This slide carries an exchangeable top jaw on a lathe chuck, moves 8.3 mm to clamp and can be reset by hand over 33 mm. Measured from the chuck's face, its guide is 31 mm wide and 33 mm deep, with side ribs from 7 to 21 mm deep that leave an 18.5 mm gap fed with grease from one side; a drive bar meshes 31 mm deep, between 57 and 109 mm radius, with straight crosswise teeth of module 1.75 and 1.4 mm addendum, and the top jaw sits 11 mm in front on a 28 mm cross tenon, 8 mm high with 2.5 mm chamfers, a 12 mm lengthwise groove and two M12 screws 50 mm apart that reach 16 mm in. The work pushes outward with 45 kN, 25 mm above that seat, among coolant and chips, and 1,500 pieces are needed a year.

Grip enters above the guide and leaves through teeth 42 mm below the seat, so the jaw tilts with 45 kN x 67 mm = 3,000 N m. Grooves along both sides hold it on the guide's ribs.

The jaw is 97.5 mm long. The mesh zone takes 52 mm, clamping 8.3 mm and resetting 33 mm, so all the bar's teeth stay engaged at every marked setting. It is milled from 16MnCr5, case-hardened and ground. The tenon presses on 5.5 mm of slot wall: 45,000 / (5.5 x 31) = 264 MPa. The slot's roots have a 3 mm radius to ease the stress there, and the tenon's chamfers clear them. At 8.5 mm deep, the slot lets the top jaw rest on its seat.

The neck is 16 mm wide, with 18 mm dams that nearly fill the guide's gap and keep grease in. A 3 mm cross hole takes grease to the far side.

The part in FreeCAD (millimetres):

```python
"""Base jaw.

The origin is the middle of the cross slot, level with the top jaw's seat; the chuck's face is at z = -11.
x points outward along the jaw, z to the chuck's front.
"""

import math
import FreeCAD as App
import Part
from FreeCAD import Vector

PLAY = 0.04
DIA = 260
EDGE = 1
JAW_W = 31
RIB_TOP = 7
RIB_FOOT = 21
MODULE, ADDENDUM, FLANK, BACKLASH, MESH_AT = 1.75, 1.4, 20, 0.08, 31  # stub teeth
PITCH = math.pi * MODULE
JAW_GAPS = [k * PITCH for k in range(-10, 8)]
FEED_D = 3
DAM_W, DAM_PITCH, CHAMBER_L, CHAMBER_D = 18, 70, 52, 50  # two dams on the base jaw's neck shut its grease chambers
SEAT = 11
BASE_ENDS, SHOULDER, NECK_W = (-55.5, 42), -43.5, 16
TENON_W = 28
TONGUE_W = 12
TONGUE_H = 3
TONGUE_GAP = 64
CROSS_DEEP = 8.5
CROSS_ROOT = 3
SCREW_PITCH = 50
SCREW_TAP = 19


def prism(points, width):
    """A profile of (x, z) points, extruded along y, centred on y = 0."""
    corners = [Vector(x, -width / 2, z) for x, z in points]
    return Part.Face(Part.makePolygon(corners + corners[:1])).extrude(Vector(0, width, 0))


def tooth_gaps(places):
    """The gaps of a rack along x, teeth up, pitch line at z = 0."""
    root = PITCH / 2 + BACKLASH - 2.5 * MODULE * math.tan(math.radians(FLANK))
    mouth = root + 5 * MODULE * math.tan(math.radians(FLANK))
    h = 2.5 * MODULE / 2
    return Part.makeCompound([
        prism([(x - root / 2, -h), (x + root / 2, -h), (x + mouth / 2, h), (x - mouth / 2, h)], DIA)
        for x in places])


def slot(x, y, z, length, width, height):
    """An upright slot; length is between the centres of its round ends."""
    a, r = length / 2, width / 2
    p1, p2 = Vector(x - a, y - r, z), Vector(x + a, y - r, z)
    p3, p4 = Vector(x + a, y + r, z), Vector(x - a, y + r, z)
    wire = Part.Wire([
        Part.LineSegment(p1, p2).toShape(),
        Part.Arc(p2, Vector(x + a + r, y, z), p3).toShape(),
        Part.LineSegment(p3, p4).toShape(),
        Part.Arc(p4, Vector(x - a - r, y, z), p1).toShape()])
    return Part.Face(wire).extrude(Vector(0, 0, height))


inner, outer = BASE_ENDS
tips, neck = -SEAT - MESH_AT - ADDENDUM, -SEAT - (RIB_TOP + RIB_FOOT) / 2

jaw = prism([(inner, tips), (outer, tips), (outer, 0), (SHOULDER, 0), (SHOULDER, -SEAT), (inner + EDGE, -SEAT),
             (inner, -SEAT - EDGE)], JAW_W - PLAY)
tongue_w = TONGUE_W - PLAY
jaw = jaw.fuse(Part.makeBox(outer - SHOULDER, tongue_w, TONGUE_H, Vector(SHOULDER, -tongue_w / 2, 0))).removeSplitter()
jaw = jaw.cut(Part.makeBox(TONGUE_GAP, JAW_W, TONGUE_H, Vector(-TONGUE_GAP / 2, -JAW_W / 2, 0)))

cross = Part.makeBox(TENON_W, 2 * JAW_W, 2 * CROSS_DEEP, Vector(-TENON_W / 2, -JAW_W, -CROSS_DEEP))
cross = cross.makeFillet(CROSS_ROOT, [e for e in cross.Edges if abs(e.Length - 2 * JAW_W) < 1e-6])
jaw = jaw.cut(cross)
# joins the two grease chambers
jaw = jaw.cut(Part.makeCylinder(FEED_D / 2, 2 * JAW_W, Vector(0, -JAW_W, neck), Vector(0, 1, 0)))

neck_h = RIB_FOOT - RIB_TOP + PLAY
neck_z = neck - neck_h / 2
side_w = JAW_W - DAM_W
for side in (-1, 1):
    jaw = jaw.cut(Part.makeBox(DIA, side_w, neck_h, Vector(-DIA / 2, side * JAW_W / 2 - side_w / 2, neck_z)))
    for x in (-DAM_PITCH, 0, DAM_PITCH):
        jaw = jaw.cut(slot(x, side * (NECK_W + CHAMBER_D) / 2, neck_z, CHAMBER_L, CHAMBER_D, neck_h))

gaps = tooth_gaps(JAW_GAPS)
gaps.rotate(Vector(0, 0, 0), Vector(1, 0, 0), 180)
gaps.translate(Vector(0, 0, -SEAT - MESH_AT))
jaw = jaw.cut(gaps)

for x in (-SCREW_PITCH / 2, SCREW_PITCH / 2):
    jaw = jaw.cut(Part.makeCylinder(12 / 2, SCREW_TAP, Vector(x, 0, -SCREW_TAP)))

result = jaw.removeSplitter()
Part.show(result)
```
